Eight screws hold the lid of a laboratory thermal cycler together from below, each at the top of a round well that opens in the lid's white underside. A plug must close each well, level with that surface, so that cleaning fluid does not collect inside. The well is just under 7.2 mm across at the mouth, narrows to about 7.1 mm at 2.6 mm depth, and is free down to the nearest screw head at 15 mm; the plug is pressed in by hand, faces downward when the lid is shut, gets warm from a heater nearby and is wiped with soap or 70% ethanol, and we need 12,000 a year.

Only the plug's own weight pulls it out, so a light press fit is enough. A bead 7.7 mm across sits 2.6 mm up the side, where the well is about 7.1 mm wide, and is squeezed by some 0.3 mm all round. Behind its rounded edge the face is 7.2 mm across and just fills the well.

The plug is a cup, open toward the screw. Its side wall can bend inward as the bead enters, where a solid plug would have to be compressed. The closed face is 1.5 mm thick. At 4 mm overall the plug stays well clear of the screw head.

Silicone takes the warmth and the ethanol, and stays springy, so the bead keeps its grip. The plugs are compression moulded. The rubber is soft enough for the bead to be pulled out of a plain cavity, so the mould needs no moving parts for it.

The model, in CadQuery:

```python
"""Screw plug. A bead round the cup holds it in the well"""

import cadquery as cq

points = [(0, 0), (3.6, 0), (3.6, 2), (3.85, 2.6), (3.5, 4), (2.4, 4), (2.3, 1.5), (0, 1.5)]

result = (
    cq.Workplane("XZ")
    .polyline(points)
    .close()
    .revolve(360, (0, 0, 0), (0, 1, 0))
    .faces("<Z")
    .edges("%CIRCLE")
    .fillet(0.6)
)
```
